Small indoor quadcopter: lifting propeller that turns anticlockwise, seen from above. Datum: underside of the hub, on the axis.

- Smooth motor shaft, 0.8 mm across, ending at z 3.2. The owner must be able to pull a propeller off and push on a new one.
- Motor housing 0.5 mm below the datum.
- A fixed boss under the disc peaks at z 0.1, 14.6 mm from the axis.
- Folded propellers lie close together: at most 42 mm across, two blades, 8 mm high.
- Hover: 6.75 g of lift on no more than 0.3 mN m, at about 24,000 rpm. Top speed 40,000 rpm.
- A clockwise version exists. The two must be told apart by eye.
- The moulder cannot reliably fill edges under 0.25 mm.
- 200,000 a year.

Lift for little torque calls for a large disc and thin blades. I take 40 mm across and mould it in PA6, which fills thin sections and is tough in a crash. The blades taper from 0.8 mm at the root to 0.6 at the tip, with 0.25 mm edges, and are 7.2 mm wide at most.

Hovering air passes the disc at about 4.7 m/s. A pitch of 22 mm advances 8.8 m/s at 24,000 rpm, which leaves the blade an angle to lift with. The blades sit 3.1 mm up the hub, so their low edges clear the boss by about 1.5 mm.

At 40,000 rpm a blade of 0.06 g pulls with 12 N, about 5.5 MPa at its root.

The hub is 4.2 mm across, with a 0.77 mm bore that holds by friction alone; the force to pull it off is to be tested. Two raised dots on each blade mark this hand.

The model, in FreeCAD:

```python
"""Propeller B."""

import math
import FreeCAD as App
import Part
from FreeCAD import Vector

DOTS, DOT_D, DOT_H, DOT_PITCH = {"A": 1, "B": 2}, 0.8, 0.2, 1.4
BLADE_DOT_R = 7
ARM_WALL = 0.8
POD_TOP = 22.5
SHAFT_D = 0.8
SHAFT_OUT = 4.5
MOTOR_Z = POD_TOP - ARM_WALL  # front face
SHAFT_PRESS = 0.03
PROP_R, PROP_Z = 20, 23
HUB_D, HUB_H, STEM_D, STEM_H = 4.2, 5.5, 3, 1.3
CAP_D, CAP_H = 3.7, 1
BLADE_Z, BLADE_PITCH, BLADE_CAMBER = 3.1, 22, 0.035
BLADE_T_ROOT, BLADE_T_TIP, BLADE_EDGE = 0.8, 0.6, 0.25  # the least that fills in nylon
BLADE_PLAN = [(1, 1.7), (3, 2), (6.5, 2.8), (11, 3.5), (13.5, 3.6), (17, 3.1), (19.1, 1.9)]  # radius, half chord


def turned(*profile):
    """A body of revolution about z from (radius, z) points."""
    points = [Vector(r, 0, z) for r, z in profile]
    section = Part.Face(Part.makePolygon(points + points[:1]))
    return section.revolve(Vector(0, 0, 0), Vector(0, 0, 1), 360)


def blade_height(r, y):
    """The blade's middle surface, for a propeller that turns anticlockwise: a helix, eased toward the hub, with camber."""
    return BLADE_Z + y * BLADE_PITCH / (2 * math.pi * math.hypot(r, 5.5)) - BLADE_CAMBER * y * y


def blade_section(r, half):
    thick = BLADE_T_ROOT + (BLADE_T_TIP - BLADE_T_ROOT) * r / PROP_R
    top, under = ([Vector(r, y, blade_height(r, y) + side * t / 2) for y, t in ((-half, BLADE_EDGE), (0, thick), (half, BLADE_EDGE))] for side in (1, -1))
    return Part.Wire([
        Part.Arc(*top).toShape(),
        Part.makeLine(top[2], under[2]),
        Part.Arc(*reversed(under)).toShape(),
        Part.makeLine(under[0], top[0]),
    ])


dots = DOTS["B"]

sections = [blade_section(r, half + 0.15) for r, half in BLADE_PLAN[:-1]] + [blade_section(PROP_R + 0.5, BLADE_PLAN[-1][1] + 0.1)]
blade = Part.makeLoft(sections, True, False, False, 8)

outline = BLADE_PLAN[1:] + [(PROP_R, 0)] + [(r, -half) for r, half in BLADE_PLAN[:0:-1]]
outline = [Vector(x, y, 0) for x, y in outline]
edge = Part.BSplineCurve()
edge.interpolate(outline)
root_r, root_half = BLADE_PLAN[0]
root = Part.makePolygon([outline[-1], Vector(root_r + 0.1, -root_half, 0), Vector(root_r + 0.1, root_half, 0), outline[0]])
plan = Part.Face(Part.Wire([edge.toShape()] + root.Edges))
blade = blade.common(plan.extrude(Vector(0, 0, HUB_H)))

for i in range(dots):
    x = BLADE_DOT_R + (i - (dots - 1) / 2) * DOT_PITCH
    blade = blade.fuse(Part.makeCylinder(DOT_D / 2, BLADE_T_ROOT / 2 + DOT_H, Vector(x, 0, BLADE_Z)))
blade = blade.removeSplitter()

hub = turned((0, 0), (STEM_D / 2, 0), (STEM_D / 2 + 0.1, STEM_H - 0.4), (HUB_D / 2, STEM_H), (HUB_D / 2, HUB_H - CAP_H - 0.2), (CAP_D / 2, HUB_H - CAP_H), (CAP_D / 2 - 0.05, HUB_H), (0, HUB_H))
hub = hub.makeFillet(0.7, [e for e in hub.Edges if e.Length > 1 and e.CenterOfMass.z > HUB_H - 0.01])

whole = hub.fuse([blade, blade.rotated(Vector(0, 0, 0), Vector(0, 0, 1), 180)]).removeSplitter()
bore_r, depth = (SHAFT_D - SHAFT_PRESS) / 2, MOTOR_Z + SHAFT_OUT - PROP_Z
whole = whole.cut(turned((0, 0), (bore_r + 0.25, 0), (bore_r, 0.3), (bore_r, depth), (0, depth)))

result = whole
Part.show(result)
```
